- One half of a toy microscope's turning head; a mirrored half closes it on the plane x = 0.
- Datum: the turning axis at the top of the drum below; z up, mm.
- Drum: Ø61.5 on top, with an inward lip of Ø48.4, whose underside lies about 2.2 down. The head must turn without end under that lip and not lift out. Two felts 1.5 thick go between, squeezed about 0.2; each is an arc of 35°, centred on the x axis, one at each side.
- Eye tube Ø26.6: its axis crosses the turning axis at z = −3 and leans 45° toward +y. Two flanges on it, Ø29.8, leave a gap from 9.4 to 11.4 along the tube.
- Inside, a mirror carrier reaches to x = 6.7, with two Ø1.8 dowels at (y, z) = (−17, 6) and (−7, 10).
- A child leans on the tube's end, 55 along it, with 50 N.
- 100,000 a year.

The eye tube and the mirror carrier are trapped between two halves, so this is an open half shell, moulded in black ABS with 2 mm walls and pulled sideways from the seam.

The dome is Ø61 and 20 mm high, and rests on the drum's edge. A neck of Ø48 passes the lip, and a flange of Ø53 turns 3.5 mm under the drum's top. That leaves room for the felts.

The leaning load acts 39 mm from the turning axis, 8.4 mm outside the dome's edge. The flange then pulls on the lip through the two felts, whose middles lie 30.5 mm back from that edge, with 50 × 8.4 / 30.5 = 14 N. That is 7 N at each felt, which is little for a 2 mm flange.

A bulkhead stands square to the eye tube and fills the gap between its flanges, so the tube can't pull out or push in. Its hole is Ø26.8. Two hollow pillars with Ø2 bores end at x = 7; they take the dowels and hold the mirror carrier in place.

CAD program (CadQuery, mm):

```python
"""Right dome."""

from math import cos, radians, sin, sqrt, tan
import cadquery as cq

WALL, THIN = 2, 1.4  # shells and ribs
DRAFT, DISH = 0.6, 5  # least draft, and the cone of ring faces that part sideways
FIT = 0.2
DOME_D = 61
DOME_H = 20
NECK_R = 24
FLANGE_R = 26.5
FLANGE_Z = -3.5
CARRIER_X = 7
DOWELS = [(-17, 6), (-7, 10)]
DOWEL_D = 2
TUBE_DROP, TUBE_LEAN, TUBE_D = 3, 45, 26.6
TUBE_FOOT = 8
TUBE_TOP = 55


def slope(length, angle=DRAFT):
    return abs(length) * tan(radians(angle))


def dome_body(inset):
    radius = ((DOME_D / 2) ** 2 + DOME_H**2) / (2 * DOME_H)
    centre, neck, foot, cone = DOME_H - radius, NECK_R - inset, FLANGE_Z - WALL, slope(FLANGE_R - NECK_R, DISH)
    rim = sqrt((radius - inset) ** 2 - (inset - centre) ** 2)
    flange = [(neck, FLANGE_Z + cone), (FLANGE_R, FLANGE_Z), (FLANGE_R, foot), (0, foot)]
    end = [(neck, foot - 1), (0, foot - 1)] if inset else flange
    under = [(rim, inset), (neck, inset - slope(rim - neck, DISH)), *end, (0, DOME_H - inset)]
    return (
        cq.Workplane("YZ")
        .polyline(under)
        .radiusArc(under[0], radius - inset)
        .wire()
        .revolve(180, (0, 0, 0), (0, -1, 0))
    )


lean_sin, lean_cos = sin(radians(TUBE_LEAN)), cos(radians(TUBE_LEAN))
tube_foot = (0, 0, -TUBE_DROP)

wall = TUBE_FOOT + THIN
bulkhead = (
    cq.Workplane(cq.Plane(origin=tube_foot, xDir=(0, lean_cos, -lean_sin), normal=(1, 0, 0)))
    .center(0, wall + WALL / 2)
    .rect(2 * DOME_D, WALL - 2 * FIT)
    .extrude(DOME_D / 2, taper=-DRAFT)
)
carrier = cq.Workplane("YZ", origin=(CARRIER_X, 0, 0)).pushPoints(DOWELS)
bosses = carrier.circle((DOWEL_D + 2.2) / 2).extrude(DOME_D / 2 - CARRIER_X, taper=-1)
dowel_holes = (
    cq.Workplane("YZ", origin=(CARRIER_X, 0, 0))
    .pushPoints(DOWELS)
    .circle(DOWEL_D / 2)
    .extrude(10, taper=1)
)
room = dome_body(WALL).cut(bulkhead).cut(bosses).union(dowel_holes)

tube = (
    cq.Workplane(cq.Plane(origin=tube_foot, xDir=(-1, 0, 0), normal=(0, lean_sin, lean_cos)))
    .workplane(offset=TUBE_FOOT)
    .circle((TUBE_D + FIT) / 2)
    .extrude(TUBE_TOP - TUBE_FOOT)
)

# the foot rises by one degree away from the parting face
foot = FLANGE_Z - WALL
below = (
    cq.Workplane("XZ")
    .polyline([(-DOME_D, foot - slope(DOME_D, 1)), (DOME_D, foot + slope(DOME_D, 1)), (DOME_D, foot - WALL)])
    .close()
    .extrude(DOME_D, both=True)
)

result = dome_body(0).cut(room).cut(tube).cut(below)
```
